A spraying drone stands on four leaning tubular legs. This part joins the top of one leg to the flat underside of the hub.

Datum: the point where the leg's axis meets that underside.

- The leg is a tube 25 mm across, leaning 21.5° from vertical, outward as it descends.
- The leg's end lies 20 mm down its axis. A 4.5 mm hole crosses the leg fore and aft, 50 mm down the axis.
- Two vertical M5 screws come down through the hub, at the datum and 22 mm inboard of it. They reach 11 mm below the underside.
- In flight the leg, which also carries a quarter of the tank, pulls down with 110 N, and with twice that in gusts. For a hard landing, allow a bending moment of 40 N m in the plane of the lean.
- Rain, wash water and spray, 0 to 40 °C.
- Quantity: 600 a year.

A straight tube has to meet a flat plate at 21.5°, so the angle goes into this piece and the leg keeps a plain square end. I mill it from a block of 6061, and cut the sloping head on an angle plate.

The lower part is a sleeve, 31 mm outside and bored 25.1 mm. It holds 50 mm of the leg, and an M4 bolt through the leg's hole keeps the leg in.

One screw lies on the leg's axis. A nose 20 mm wide reaches inboard to the other. Over their 22 mm spacing the landing moment gives 40 / 0.022 = 1.8 kN, well within an M5 screw. Both threads are 12.5 mm deep, square to the sloping face, and blind. They end above the leg's seat. The corners between nose and sleeve are rounded to 4.2 mm for the cutter, and the piece is anodised.

The model, in build123d:

```python
"""Leg socket."""

import math
from functools import cache
from build123d import *

CLEAR = {3: 3.4, 4: 4.5, 5: 5.5, 6: 6.6}  # clearance holes
PITCH = {3: 0.5, 4: 0.7, 5: 0.8, 6: 1}
INSIDE_R = 4.2  # inside corners between nose and sleeve
LEG_D = 25
LEAN = 21.5
LEG_SEAT = LEG_D + 0.1
SOCKET_D, SOCKET_L, SOCKET_FLOOR, SOCKET_BOLT = 31, 70, 20, 50
SOCKET_HEAD, SOCKET_NOSE, SOCKET_NOSE_R, SOCKET_SCREWS, SOCKET_THREAD = 10.5, 22, 10, (0, -22), 12.5
SIN_LEAN, COS_LEAN = math.sin(math.radians(LEAN)), math.cos(math.radians(LEAN))
CUT = Mode.SUBTRACT


def rod(d, a, b, mode=Mode.ADD):
    """A cylinder from a to b in the piece that is being built."""
    a, b = Vector(a), Vector(b)
    add(Solid.make_cylinder(d / 2, (b - a).length, Plane(a, z_dir=b - a)), mode=mode)


def hole(d, a, b):
    rod(d, a, b, CUT)


def drilled(d, a, b):
    """A blind hole from a to b, with the drill's point beyond b."""
    way = (Vector(b) - Vector(a)).normalized()
    hole(d, a, b)
    add(Solid.make_cone(d / 2, 0, d / 2 * math.tan(math.radians(20)), Plane(b, z_dir=way)), mode=CUT)


def tapped(d, a, way, deep):
    """A blind tapped hole: the thread at its major diameter, then three pitches of the tap drill."""
    a, way = Vector(a), Vector(way)
    drilled(d - PITCH[d], a, a + way * (deep + 3 * PITCH[d]))
    hole(d, a, a + way * deep)


def turned(points, axis=Axis.Z, mode=Mode.ADD):
    """Revolves an outline of (radius, height) about Z, or of (radius, x) about X."""
    corners = [(r, 0, h) if axis == Axis.Z else (h, 0, r) for r, h in points]
    revolve(Face(Wire.make_polygon(corners)), axis, mode=mode)


def leg_seat(mouth, floor, bolt):
    way = math.copysign(1, floor - mouth)
    turned([(0, mouth), (LEG_SEAT / 2 + 0.5, mouth), (LEG_SEAT / 2, mouth + way * 0.5), (LEG_SEAT / 2, floor), (0, floor)], mode=CUT)
    hole(CLEAR[4], (0, -SOCKET_D, bolt), (0, SOCKET_D, bolt))


@cache
def make_leg_socket():
    """Z runs up the leaning leg and X points outboard, from the point where the leg's axis meets the hub's underside."""
    up = Vector(SIN_LEAN, 0, COS_LEAN)
    with BuildPart() as socket:
        with BuildSketch(Plane.XY.offset(-SOCKET_HEAD)):
            with Locations((-SOCKET_NOSE / 2, 0)):
                SlotCenterToCenter(SOCKET_NOSE, 2 * SOCKET_NOSE_R)
        extrude(amount=30)
        rod(SOCKET_D, (0, 0, -SOCKET_L), (0, 0, 30 - SOCKET_HEAD))
        fillet([e for e in socket.edges().filter_by(Axis.Z) if abs(abs(e.center().Y) - SOCKET_NOSE_R) < 0.01 and e.center().X > -SOCKET_D / 2], INSIDE_R)
        split(bisect_by=Plane((0, 0, 0), z_dir=up), keep=Keep.BOTTOM)
        leg_seat(-SOCKET_L, -SOCKET_FLOOR, -SOCKET_BOLT)
        for x in SOCKET_SCREWS:
            tapped(5, (x * COS_LEAN, 0, -x * SIN_LEAN), -up, SOCKET_THREAD)
    return socket.part


result = make_leg_socket()
```
